Four micro servos hang under the lid of a box and pull the finger cords of the hand above. Datum: the lid's underside on the wrist's axis; x right, y rearward.

- Fixing: M3 threads above the lid on a 38 mm circle, one at the rear and two at 120° from it. Two 3 mm dowels at x = ±19, y = 3 reach 4 mm below the lid.
- Other screw heads, 5.6 mm wide, sit on that circle at the front and 45° either side of the rear.
- Cords come down at x = ±3 and ±9, y = 3. Each goes to a 20 mm drum, whose groove is 17 mm ahead of the servo's ears.
- Servo: 22.8 x 12.2 mm, ear holes 27.8 mm apart, lead at one end, output's axis 6.1 mm in from that end.
- Each cord pulls up to 31 N.
- Room: 89 mm below the lid, rear wall at y = 57.
- One a year.

The cords' row fixes the servos' plane: 3 + 17 puts the ears at y = 20. Two cheeks stand there, 6 mm thick, under a 3.5 mm top plate.

The servos sit in two tiers, 30 mm apart, outputs forward. The upper outputs are at x = ±32 and the lower ones at ±27, so the lower cords pass the upper drums.

A servo won't go through a close window with its lead attached. The lower slots are therefore open below, and each upper one opens into a hatch above it.

Two cords tilt each cheek with 2 x 31 x 20 = 1240 N mm about its middle. Beside the hatch its legs are 7.5 and 5 mm wide, and even without gussets they bear 1240 / (12.5 x 6² / 6) = 17 MPa, a third of PLA's strength. Gussets 3 mm thick tie the cheeks' outer edges to the top plate. A 9 mm gap between the cheeks lets a driver reach the rear screw, and the plate is open for cords and screw heads.

It is PLA, printed on the cheeks' backs, so that slots and screw pilots stand upright.

The part in build123d (millimetres):

```python
"""Servo bracket. z counts from the table, with the lid's underside at z = 100; x and y are the brief's."""

import math
from build123d import *

DOWN = (Align.CENTER, Align.CENTER, Align.MAX)
LEAD_IN = 0.5  # chamfer at the dowel holes' mouths; the cheeks' corners get twice it
GLUE_GAP = 0.15  # a side, round the dowels
M3_CLEAR = 3.4
SHEET = 3
BOX_H = 100
BOX_FOOT = 3  # the walls' clearance over the table
LID_TOP = BOX_FOOT + BOX_H
LID_UNDER = LID_TOP - SHEET
FLANGE_PCD, HAND_SCREWS, BRACKET_SCREWS = 38, (45, 135, 270), (90, 210, 330)  # M3; hand and bracket each have their own
DOWEL_D = 3
DOWEL_AT = (19, 3)
COMB_Y = 3
SERVO_L = 22.8
SERVO_W = 12.2
SERVO_HOLE_PITCH = 27.8
SERVO_AXIS = 6.1
SERVO_MID = SERVO_AXIS - SERVO_L / 2
SERVOS = {"Index": (-32, 66), "Middle": (-27, 36), "Ring": (27, 36), "Little": (32, 66)}  # x and z of each output
CHEEK_Y, CHEEK_T, CHEEK_X, CHEEK_BOTTOM = 20, 6, (4.5, 48), 30
HATCH_X, HATCH_Z = (12, 43), (73, 90)  # an upper servo passes through here with its lead, then drops into its slot
BRACKET_TOP_T, BRACKET_FRONT, GUSSET, GUSSET_T = 3.5, -16, 20, 3
WINDOW, WINDOW_MOUTH, HEAD_CLEAR = (30, 8), 20, 7  # its top lets the cords and the heads of the hand's screws through
SERVO_PLAY, SERVO_PILOT = 0.5, 1.6


def flange_holes(angles):
    return [(FLANGE_PCD / 2 * math.cos(a), FLANGE_PCD / 2 * math.sin(a)) for a in map(math.radians, angles)]


def dowel_places():
    return [(side * DOWEL_AT[0], DOWEL_AT[1]) for side in (-1, 1)]


def servo_place(name):
    """Outputs face the front, leads leave outward."""
    x, z = SERVOS[name]
    return Plane((x, CHEEK_Y, z), x_dir=(math.copysign(1, x), 0, 0), z_dir=(0, -1, 0)).location


def ear_holes():
    return [SERVO_MID + side * SERVO_HOLE_PITCH / 2 for side in (-1, 1)]


inner, outer = CHEEK_X
rear, under = CHEEK_Y + CHEEK_T, LID_UNDER - BRACKET_TOP_T
ear, mouth = abs(flange_holes(BRACKET_SCREWS)[1][0]) + 7, WINDOW_MOUTH / 2
wide, near, far = WINDOW[0] / 2, COMB_Y - WINDOW[1] / 2, COMB_Y + WINDOW[1] / 2
with BuildPart() as bracket:
    with BuildSketch(Plane.XY.offset(under)) as top:
        Polygon((0, rear), (0, far), (wide, far), (wide, near), (mouth, near + mouth - wide), (mouth, BRACKET_FRONT), (ear, BRACKET_FRONT),
                (outer, CHEEK_Y - GUSSET), (outer, rear), align=None)
        mirror(about=Plane.YZ)
        fillet(top.vertices().filter_by(lambda v: 1 < abs(v.X) < outer - 1), 3)
        for places, d in ((flange_holes(BRACKET_SCREWS), M3_CLEAR), (flange_holes(HAND_SCREWS[:2]), HEAD_CLEAR), (dowel_places(), DOWEL_D + 2 * GLUE_GAP)):
            with Locations(*places):
                Circle(d / 2, mode=Mode.SUBTRACT)
    extrude(amount=BRACKET_TOP_T)
    with Locations(*[(x, y, LID_UNDER) for x, y in dowel_places()]):
        Cone(DOWEL_D / 2, DOWEL_D / 2 + GLUE_GAP + LEAD_IN, GLUE_GAP + LEAD_IN, align=DOWN, mode=Mode.SUBTRACT)
    with BuildSketch(Plane.XZ.offset(-rear)) as cheeks:  # a driver reaches the rear screw between them
        Polygon((inner, under), (inner, CHEEK_BOTTOM), (outer - 5, CHEEK_BOTTOM), (outer, SERVOS["Little"][1] - 10), (outer, under), align=None)
        with Locations((sum(HATCH_X) / 2, sum(HATCH_Z) / 2)):
            RectangleRounded(HATCH_X[1] - HATCH_X[0], HATCH_Z[1] - HATCH_Z[0], 1.5, mode=Mode.SUBTRACT)
        for name, opening in (("Ring", -1), ("Little", 1)):  # open slots, since a servo's lead won't pass a close window
            x, z = SERVOS[name]
            with Locations((x + SERVO_MID, z + opening)):
                Rectangle(SERVO_L + SERVO_PLAY, SERVO_W + SERVO_PLAY + 2, mode=Mode.SUBTRACT)
        chamfer(cheeks.vertices().filter_by(lambda v: abs(v.Y - CHEEK_BOTTOM) < 0.1 or (abs(v.Y - HATCH_Z[0]) < 0.1 and HATCH_X[0] + 2 < v.X < HATCH_X[1] - 2)), 2 * LEAD_IN)
        mirror(about=Plane.YZ)
    extrude(amount=CHEEK_T)
    for x in (-outer, outer - GUSSET_T):
        with BuildSketch(Plane.YZ.offset(x)):
            Polygon((CHEEK_Y - GUSSET, under), (CHEEK_Y, under - 2 * GUSSET), (CHEEK_Y, under), align=None)
        extrude(amount=GUSSET_T)
    with Locations(*[servo_place(name) * Pos(x, 0) for name in SERVOS for x in ear_holes()]):
        Cylinder(SERVO_PILOT / 2, CHEEK_T, align=DOWN, mode=Mode.SUBTRACT)

result = bracket.part
```
